Inside a robot vacuum cleaner's bin, clean air has to be gathered above a flat felt and led up to the fan, while coarse dirt stays outside. From the floor under the robot's centre, rear +y, the felt is 156 wide, lies from y 90.5 to 141 with its rear corners cut off, and has its top at z 25. The fan's deck is at z 45, 2 mm thick, with a 28 mm eye at (0, 117) and holes for 2.2 mm screws from above at (±54, 114). The felt's frame hangs from this part by four hooks, 6 mm wide, at x ±50 in front and ±17 behind, which grip an edge at z 31 and are pulled off by hand for cleaning. Dirt falls on the part from above; 50,000 a year.

The hood does two jobs with one roof: dirt rests on top, and filtered air runs below. I mould it in ABS, parted under the roof.

The roof follows the felt's outline, from z 29.4 to 31, so its edge is where the hooks grip. A wall 1.2 to 1.4 mm thick runs round below it to z 24.6. It sinks 0.4 mm into the felt and seals the edge.

That leaves 4.4 mm between felt and roof. Six ribs, 1.4 mm wide, keep the felt from being sucked up against the roof. They stop 25 mm from the eye's axis, so the air can gather there from all sides.

A neck of 28 mm bore rises 14 mm to the deck. The air entering sideways has π × 28 × 4.4 = 387 mm², against 616 mm² in the neck. The felt straight below is only 616 of some 5800 mm² inside the wall, so it passes about a tenth of the air. The rest comes in sideways, 0.9 × 616 / 387 = 1.4 times as fast as in the neck: this entry is the narrowest place. To match the neck, the gap would have to be 6.3 mm, with the roof and the hooks' edge 1.9 mm higher; no flow is set that asks for it. Two bosses beside the neck take the screws.

The part in build123d (millimetres):

```python
"""Filter hood. Its roof is the floor for the coarse dirt; under it, the air that has passed the felt runs to the neck and the fan"""

import math
from build123d import *

THIN = 1.6
DRAFT = 1.0
GLUE = 0.05
BOSS_D = 6.5
PILOT_D = 2.3
SMALL_BOSS_D = 4.8
SMALL_PILOT_D = 1.7
FAN_Y = 117
FAN_EYE_D = 28
FAN_DECK = (45, 47)
FILTER_EDGE, FILTER_Z, FILTER_RING_Y, FILTER_RING_D = [(78, 90.5, 3), (78, 119, 6), (36, 141, 6)], 21, 127, 30  # half of its outline
FILTER_SPOKES = (0, 38, 71, 97)
SPOKE_W = 1.4
PLENUM_Z, PLENUM_SCREW = 29.4, (54, 114)  # and its mirror image
ADD = Mode.ADD
CUT = Mode.SUBTRACT
ASIDE = Mode.PRIVATE


def both(points):
    """The points and their mirror images on the other side of the robot."""
    return [(side * p[0], *p[1:]) for side in (1, -1) for p in points]


def lean(height, angle=DRAFT):
    return abs(height) * math.tan(math.radians(angle))


def outline(*corners):
    """A polygon; a corner (x, y, r) is rounded."""
    with BuildSketch() as sketch:
        Polygon(*[c[:2] for c in corners], align=None)
        for x, y, r in [c for c in corners if len(c) > 2 and c[2]]:
            fillet(sketch.vertices().sort_by_distance((x, y, 0))[0], r)
    return sketch.sketch


def symmetric(*half):
    return outline(*half, *[(-c[0], *c[1:]) for c in reversed(half)])


def rect(x0, x1, y0, y1, r=0):
    return outline((x0, y0, r), (x1, y0, r), (x1, y1, r), (x0, y1, r))


def discs(d, points=((0, 0),)):
    with BuildSketch() as sketch:
        with Locations(*[tuple(p[:2]) for p in points]):
            Circle(d / 2)
    return sketch.sketch


def grown(sketch, by):
    return Sketch([Face(face.outer_wire().offset_2d(by, kind=Kind.INTERSECTION)) for face in sketch.faces()]) if by else sketch


def feature(shape, mode):
    if mode != ASIDE:
        add(shape, mode=mode)
    return shape


def pull(sketch, z0, z1, mode=ADD, draft=DRAFT, on=Plane.XY):
    """Extrudes the sketch from height z0 to z1 over the plane, narrowing by the draft."""
    with BuildPart() as prism:
        extrude(sketch, amount=z1 - z0, dir=(0, 0, 1))
    solids = prism.solids()
    if draft:
        solids = [s.draft([f for f in s.faces() if abs(f.normal_at().Z) < 0.5], Plane.XY, math.copysign(1, z1 - z0) * draft) for s in solids]
    return feature(Part([s.moved(on.location * Pos(0, 0, z0)) for s in solids]), mode)


def straight(sketch, z0, z1, mode=ADD, on=Plane.XY):
    return pull(sketch, z0, z1, mode, 0, on)


def turn(profile, mode=ADD, at=((0, 0),), on=Plane.XY):
    """Revolves a profile of (radius, height) about each of the points."""
    with BuildPart() as turned:
        revolve(Plane.XZ * (profile if isinstance(profile, Sketch) else outline(*profile)), Axis.Z)
    return feature(Part([s.moved(on.location * Pos(*p[:2])) for p in at for s in turned.solids()]), mode)


def bosses(points, z0, z1, small=False, depth=None, on=Plane.XY):
    """Screw bosses from z0 to z1, with the pilot hole entering at z1."""
    d, pilot = (SMALL_BOSS_D, SMALL_PILOT_D) if small else (BOSS_D, PILOT_D)
    pull(discs(d + 2 * lean(z1 - z0), points), z0, z1, on=on)
    depth = depth or abs(z1 - z0)
    pull(discs(pilot + lean(depth, 0.8), points), z1, z1 + math.copysign(depth, z0 - z1), CUT, 0.8, on)


FILTER_FRAME_T = 2
FILTER_T = 2
FILTER_TOP, PLENUM_TOP = FILTER_Z + FILTER_FRAME_T + FILTER_T, PLENUM_Z + THIN


def spokes():
    bearings = {side * bearing for bearing in FILTER_SPOKES for side in (1, -1)}
    return Sketch() + [rect(-SPOKE_W / 2, SPOKE_W / 2, -90, -FILTER_RING_D / 2).rotate(Axis.Z, bearing).moved(Pos(0, FILTER_RING_Y)) for bearing in sorted(bearings)]


rim, eye, r, deck = symmetric(*FILTER_EDGE), [(0, FAN_Y)], FAN_EYE_D / 2, FAN_DECK[0]
with BuildPart() as hood:
    straight(rim, PLENUM_Z, PLENUM_TOP)
    # The seat presses into the felt, and ribs keep the felt off the roof
    pull(grown(rim, -1.7), PLENUM_Z, FILTER_TOP - 0.4)
    pull(grown(rim, -3.1), PLENUM_Z, FILTER_TOP - 0.4, CUT, -DRAFT)
    pull((spokes() & grown(rim, -2.4)) - discs(FAN_EYE_D + 22, eye), PLENUM_Z, FILTER_TOP + GLUE)
    turn([(0, PLENUM_TOP), (r + THIN + 0.2, PLENUM_TOP), (r + THIN, deck), (0, deck)], at=eye)
    pull(discs(FAN_EYE_D, eye), deck, PLENUM_Z, CUT, 0.6)
    bosses(both([PLENUM_SCREW]), PLENUM_TOP, deck, small=True, depth=6.5)
    pull(discs(2.4, both([PLENUM_SCREW])), PLENUM_Z, deck - 8, CUT)

result = hood.part
```
